The lowest of the robot's trays also closes the collar round it. Datum: centre of the tray's floor, z up, y rearward.

Beneath lies a metal carrier, 380 by 352, its corners cut off from (±190, ±112) to (±120, ±176), top at z −4, with four M4 screws at (±55, ±160). Each has a steel sleeve, 10.5 across and 3 tall, with a 13.5 flange, 1 thick, at its top. 100 N on a side edge of the tray bend the carrier by about 3. A mat, 352 by 344 by 1, lies flush in the floor.

Painted skins surround the tray. Their edges come down at y −212 and 212, bend inward on radii of 80 in front and 62 behind, and run on from z −40, falling by 1 degree to about −42.5 at the middle, where they stand about 223 to either side. Black panels cover the uprights down to 15 degrees into each bend.

Each side shows a light, 206 long and 13 high, its foot at z −15. Deck bolts, M8 cap screws at (±146, ±163), must be reached from above with a 6 mm hex key, 6.9 across its corners. Load: 100 N anywhere, for hours. Drinks get spilled. 2,000 a year.

Tray and collar rim are one piece, so a spill finds no seam between them. Black ABS, injection moulded 3 mm thick and 2 under the mat, needs no paint; one slide a side forms the windows for the lights.

The floor, 414 by 408 mm with 105 corners, rests on the carrier through low ribs and four pads round the screws, so the carrier bears the dishes. The screws clamp the steel sleeves; their flanges only keep the tray down, and the seats have 0.5 mm of play for shrinkage.

The rim follows the skins' bends and stays 0.5 mm off them, so that the unloaded tray seats on the carrier and not on paint. Under load this fails: 100 N on a side edge would bend the carrier by about 3 mm, so the rim comes down on the skins there and they take a share. Keep paint off the skins' edges under the rim. The tray's corners overhang the carrier and are the weak spot; load a first article there, and at its sides with the skins on.

Raised lips, 8 mm high, arch over the lights. Four 10 mm holes give the key its way to the deck bolts, and a fifth, 9 mm, is where the sprue is drilled out. All lie under the mat, with shallow seats for cover dots.

The model, in build123d:

```python
"""Low tray. The origin lies 355 below the centre of the tray's floor; z points up and y to the rear."""

import functools
import itertools
import math
from build123d import *

WALL = 3
SEAM = 0.2  # between two skins
RIM_GAP = 0.5
GATE_SINK, GATE_SINK_L = 0.5, 4  # the opening for a bonded pane has a recess beside the pane's gate
INSIDE_R = WALL / 2
TRAY_INSIDE_R = 1
LOW_TRAY_EDGE_R = 2
DRAFT = math.tan(math.radians(1))
RIM_Y, RIM_Z, BEND_DEG = 212, 315, 89  # the line where yellow meets black runs down each upright and bends into the collar
COLUMN = (80, ((-900, 135, -0.4), (-130, 135, -0.4), (-55, 136, -0.35), (0, 141, -0.2), (31, 152, 0.05), (63, 178, 0.5), (95, 201, 0.95), (124, 212, 1.2), (176, 218, 1.25), (290, 225, 1.25)))
SPINE = (62, ((-900, 100, -0.4), (-130, 100, -0.4), (-70, 101, -0.4), (-30, 105, -0.4), (0, 118, -0.3), (27, 142, -0.05), (49, 166, 0.3), (74, 190, 0.75), (96, 204, 1.1), (146, 216, 1.25), (292, 225, 1.25)))
LINER_DEEP, LINER_LEAN, LINER_FOOT = 10, 0.3, 15  # the liners meet the bottom tray so many degrees into the bend
TRAY_W, TRAY_L, TRAY_R, TRAY_T = 430, 400, 85, 15
TRAY_Z = 355
LOW_TRAY_W, LOW_TRAY_L, LOW_TRAY_R = 414, 408, 105  # the bottom tray, set in the collar
LIP_H, LIP_L, LIP_W = 8, 256, 36  # over each side light
BACK_LIP_H, BACK_LIP_L, BACK_LIP_W = 16, 300, 28  # against the spine
LIGHT_L, LIGHT_H = 206, 13
MAT_W, MAT_L, MAT_R, MAT_T = 352, 344, 40, 1  # a flush mat covers each tray's screws
DOT_D = 14
DOT_SEAT = 0.2
POST_X = 146
POST_Y = 163
CARRIER_W = 380
CARRIER_L = 352
CARRIER_DROP = 4
CARRIER_SIDE = 224
TRAY_SCREWS = [(x, y) for x in (-55, 55) for y in (-160, 160)]
LIMITER_D = 10.5
LIMITER_FLANGE_D = 13.5
LIMITER_FLANGE_T = 1
LIMITER_PLAY = 0.5
LIMITER_H = CARRIER_DROP - MAT_T
SPRUE_D = 9
SPRUE_AT = (40, 0)
KEY_D = 10  # a hex key reaches the deck's bolts through the low tray, past the corners of its carrier
POSTS = [(x, y) for y in (-POST_Y, POST_Y) for x in (-POST_X, POST_X)]
ABOUT = Rot(0, 0, 180)


def eased(rows, at):
    """The values of a table at a place between its rows, on curves that never overshoot them."""
    steps = [b[0] - a[0] for a, b in zip(rows, rows[1:])]
    rates = [[(v - u) / h for u, v in zip(a[1:], b[1:])] for a, b, h in zip(rows, rows[1:], steps)]
    slopes = [rates[0], *([2 * p * q / (p + q) if p * q > 0 else 0 for p, q in zip(a, b)] for a, b in zip(rates, rates[1:])), rates[-1]]
    k = min(max(sum(row[0] <= at for row in rows) - 1, 0), len(steps) - 1)
    t, h = (at - rows[k][0]) / steps[k], steps[k]
    return [(1 + 2 * t) * (1 - t) ** 2 * a + t * (1 - t) ** 2 * h * p + t * t * (3 - 2 * t) * b + t * t * (t - 1) * h * q
            for a, b, p, q in zip(rows[k][1:], rows[k + 1][1:], slopes[k], slopes[k + 1])]


def spread(start, end, step):
    count = max(round(abs(end - start) / step), 1)
    return [start + (end - start) * k / count for k in range(count + 1)]


def block(w, l, h):
    """A plain block about the z axis, from z = 0 up or down."""
    return Solid.make_box(w, l, abs(h), Plane((-w / 2, -l / 2, min(h, 0))))


def rounded(w, h, r, z):
    with BuildSketch() as outline:
        RectangleRounded(w, h, r)
    return outline.sketch.wire().moved(Pos(0, 0, z))


def tapered(w, h, r, rows):
    """A rounded block through rows of (z, inset)."""
    return Solid.make_loft([rounded(w - 2 * inset, h - 2 * inset, r - inset, z) for z, inset in rows], ruled=True)


def creases(body, least, most):
    """The edges at which a body's faces turn by so many degrees."""
    normals = {}
    for face in body.faces():
        for edge in face.edges():
            normals.setdefault(edge, []).append(face.normal_at(edge @ 0.5))
    return ShapeList(edge for edge, pair in normals.items() if least < pair[0].get_angle(pair[-1]) < most)


def blended(body, r, least, most, above=-math.inf):
    """The body with those of its creases rounded that lie above that height."""
    with BuildPart() as part:
        add(body)
        fillet(creases(part.part, least, most).filter_by(lambda edge: (edge @ 0.5).Z > above), r)
    return part.part


def rim_point(upright, s, off):
    """y and z on the line between yellow and black, s from the top of its bend and off toward the trays. Both uprights are drawn in front."""
    r = upright[0]
    turn = min(max(s / r, 0), math.radians(BEND_DEG))
    on = s - turn * r
    return (r - RIM_Y - (r - off) * math.cos(turn) + on * math.sin(turn), RIM_Z + r - (r - off) * math.sin(turn) - on * math.cos(turn))


def into_bend(upright, degrees):
    return upright[0] * math.radians(degrees)


def to_middle(upright):
    return into_bend(upright, BEND_DEG) + RIM_Y - upright[0]


def band_section(upright, s, near, far, wall, lean=None):
    rows = upright[1]
    (w, facet), widening = eased(rows, s), eased(rows, s + 0.5)[0] - eased(rows, s - 0.5)[0]
    slope = lean or facet
    w -= wall * math.sqrt(1 + slope**2 + widening**2)
    return [Vector(side * (w - slope * off), *rim_point(upright, s, off)) for side, off in ((-1, near), (1, near), (1, far), (-1, far))]


def band(sections):
    """A loft through sections of four corners: a spline through each corner's places, and straight across from one spline to the next."""
    knots = [0, *itertools.accumulate(math.hypot((b[0] - a[0]).Y, (b[0] - a[0]).Z) for a, b in zip(sections, sections[1:]))]
    rails = [Edge.make_spline(list(corners), parameters=knots) for corners in zip(*sections)]
    sides = [Face.make_surface_from_curves(a, b) for a, b in zip(rails, rails[1:] + rails[:1])]
    return Solid(Shell(sides + [Face(Wire.make_polygon(sections[k])) for k in (0, -1)]))


@functools.cache
def opening(upright, off, gap=SEAM / 2):
    """The room for the trays across the whole width, and all that lies behind the middle of the robot. Without a gap it ends at the middle."""
    bend = [Vector(-400, *rim_point(upright, into_bend(upright, a), off)) for a in (0, BEND_DEG / 2, BEND_DEG)]
    floor = Vector(-400, -gap, bend[2].Z + (bend[2].Y + gap) * math.tan(math.radians(90 - BEND_DEG)))
    behind = [(-400, -gap, 0), (-400, 400, 0), (-400, 400, 1400)] if gap else [(-400, 0, 1400)]
    run = [bend[2], floor, *behind, (-400, bend[0].Y, 1400), bend[0]]
    return Solid.extrude(Face(Wire([Edge.make_three_point_arc(*bend), *(Edge.make_line(p, q) for p, q in zip(run, run[1:]))])), (800, 0, 0))


def between_rims(off):
    return opening(COLUMN, off, 0) + ABOUT * opening(SPINE, off, 0)


def liner_foot(upright):
    """The place of the seam between a liner and the bottom tray."""
    return Location((0, *rim_point(upright, into_bend(upright, LINER_FOOT), 0)), (-1, 0, 0))


def lip(length, width, height, edge):
    """A raised lip along the tray's edge at x = edge: it arches along the edge and sweeps down to the tray's floor."""
    with BuildPart() as raised:
        with BuildSketch(Plane.YZ):
            with BuildLine():
                Spline((-length / 2, -1), (-length / 4, height), tangents=[(1, 0.2), (1, 0)])
                Spline((length / 4, height), (length / 2, -1), tangents=[(1, 0), (1, -0.2)])
                Line((-length / 4, height), (length / 4, height))
                Line((-length / 2, -1), (length / 2, -1))
            make_face()
        extrude(amount=edge + 10)
        with BuildSketch(Plane.XZ):
            with BuildLine():
                ThreePointArc((edge - width, -0.5), (edge - width / 2 - 1, height * 0.3), (edge - 4, height + 0.5))
                Polyline((edge - 4, height + 0.5), (edge + 8, height + 0.5), (edge + 8, -0.5), (edge - width, -0.5))
            make_face()
        extrude(amount=length, both=True, mode=Mode.INTERSECT)
    return raised.part


@functools.cache
def tray_body(wall, low=False):
    """A tray about its floor at z = 0, with its lips."""
    width, length, corner, deep = (LOW_TRAY_W, LOW_TRAY_L, LOW_TRAY_R, 46) if low else (TRAY_W, TRAY_L, TRAY_R, TRAY_T)
    side = lip(LIP_L, LIP_W - (TRAY_W - width) / 2, LIP_H, width / 2)
    back = [] if low else [Rot(0, 0, 90) * lip(BACK_LIP_L, BACK_LIP_W, BACK_LIP_H, length / 2)]
    above = block(600, 600, 40) - [side, ABOUT * side, *back]
    top = BACK_LIP_H + 1 - 2.2 * wall  # the hollow under the back lip ends where it is still wide enough to be rounded
    return tapered(width, length, corner, [(-deep - wall, wall - 2 * DRAFT * (deep + wall - TRAY_T)), (top, wall + 2 * DRAFT * (top + TRAY_T))]) - Pos(0, 0, -wall) * above


@functools.cache
def collar_rim_body(wall):
    """The black rim of the collar, into which the bottom tray runs out."""
    front, rear = ([band_section(upright, s, -2 - wall, LINER_DEEP - wall, wall, LINER_LEAN) for s in spread(into_bend(upright, LINER_FOOT) - 8 - wall, to_middle(upright) - 9, 17)]
                   for upright in (COLUMN, SPINE))
    return band(front + [[Vector(p.X, -p.Y, p.Z) for p in section] for section in rear[::-1]])


def light_outline(grow=0.0):
    """A tray light, seen from the side: x along the tray, y up from the light's foot."""
    with BuildSketch() as outline:
        with BuildLine():
            half, high = LIGHT_L / 2 + grow, LIGHT_H + grow
            Spline((-half, 2), (-half / 2, high), tangents=[(1, 0.9), (1, 0)], tangent_scalars=[0.6, 1])
            Spline((half / 2, high), (half, 2), tangents=[(1, 0), (1, -0.9)], tangent_scalars=[1, 0.6])
            Line((-half / 2, high), (half / 2, high))
            Polyline((half, 2), (half + 0.1, -grow), (-half - 0.1, -grow), (-half, 2))
        make_face()
    return outline.sketch


def light_places(width, z=0):
    return [Plane((side * width / 2, 0, z - TRAY_T), (0, side, 0), (side, 0, 0)).location for side in (-1, 1)]


def pin(d, length, draft=0.6):
    """A boss or a core pin from z = 0 up; it is d across at z = 0 and grows by its draft."""
    return Solid.make_cone(d / 2, d / 2 + length * math.tan(math.radians(draft)), length)


def gate_recess():
    """Across an opening's edge that runs along x; its z points out of the wall."""
    return tapered(GATE_SINK_L, 2 * GATE_SINK, 0.3, [(-WALL - 2, 0.05), (1, -0.05)])


def light_cutter():
    return Solid.extrude(light_outline(0.2).face().moved(Pos(0, 0, -6)), (0, 0, 8))


def limiter_seat(play):
    """From the floor of the mat's recess down."""
    return [Pos(0, 0, -deep) * pin(d + play, deep + 0.5, 1) for d, deep in ((LIMITER_D, LIMITER_H + 1), (LIMITER_FLANGE_D, LIMITER_FLANGE_T))]


def tray_outside(low=False):
    """A tray with the recess for its mat, the holes for its four screws and the seats of its lights."""
    with BuildPart() as tray:
        add(blended(tray_body(0, low), LOW_TRAY_EDGE_R, 80, 90) if low else tray_body(0))
        add(tapered(MAT_W + 1, MAT_L + 1, MAT_R, [(-MAT_T, 0), (3, -0.5)]), mode=Mode.SUBTRACT)
        with Locations(*[(x, y, -MAT_T) for x, y in TRAY_SCREWS]):
            add(limiter_seat(LIMITER_PLAY), mode=Mode.SUBTRACT)
        with Locations(*light_places(LOW_TRAY_W if low else TRAY_W)):
            add(light_cutter(), mode=Mode.SUBTRACT)
    return tray.part


def tray_room(low=False):
    """Its hollow, less the ribs and pads that lie on the carrier."""
    rib = [(-CARRIER_DROP, 0.1), (0, 0)]
    with BuildPart() as ribs:
        with Locations((-130, 0), (0, 0), (130, 0)):
            add(tapered(1.6, CARRIER_L - 40, 0.6, rib))
        with GridLocations(CARRIER_W - 8, 0, 2, 1):
            add(tapered(1.6, CARRIER_SIDE, 0.6, rib))
        with GridLocations(0, CARRIER_SIDE / 4 - 1, 1, 5):
            add(tapered(CARRIER_W - 4, 1.6, 0.6, rib))
        with Locations(*[(x, y, -CARRIER_DROP) for x, y in TRAY_SCREWS]):
            add(pin(LIMITER_FLANGE_D + 5, CARRIER_DROP - WALL + 0.5, 5))
    return blended(tray_body(WALL, low), TRAY_INSIDE_R, 40, 90) - ribs.part


up, end = Pos(0, 0, TRAY_Z), Pos(0, 0, -SEAM / 2) * block(600, 26, 40)
rim, platform = collar_rim_body(0), up * tray_outside(low=True)
with BuildPart() as tray:
    add(rim + platform)
    add(between_rims(RIM_GAP) - [liner_foot(COLUMN) * end, ABOUT * liner_foot(SPINE) * end], mode=Mode.INTERSECT)
    fillet(creases(tray.part, 40, 130).filter_by(lambda edge: all(skin.distance_to(edge @ 0.5) < 0.01 for skin in (rim.shell(), platform.shell()))), INSIDE_R)  # where the two meet
    add(blended(collar_rim_body(WALL), INSIDE_R, 70, 73.5) + up * tray_room(low=True), mode=Mode.SUBTRACT)
    with Locations(*light_places(LOW_TRAY_W, TRAY_Z - SEAM)):
        add(gate_recess(), mode=Mode.SUBTRACT)
    with Locations((*SPRUE_AT, TRAY_Z)):  # where the sprue is drilled out, under the mat
        Hole(SPRUE_D / 2, WALL + 1)
    with Locations(*[(x, y, TRAY_Z) for x, y in POSTS]):
        Hole(KEY_D / 2, WALL + 1)
    with Locations(*[(x, y, TRAY_Z) for x, y in (*POSTS, SPRUE_AT)]):  # seats of the dots that close these holes
        Hole(DOT_D / 2 + 0.5, MAT_T + DOT_SEAT)

result = tray.part
```
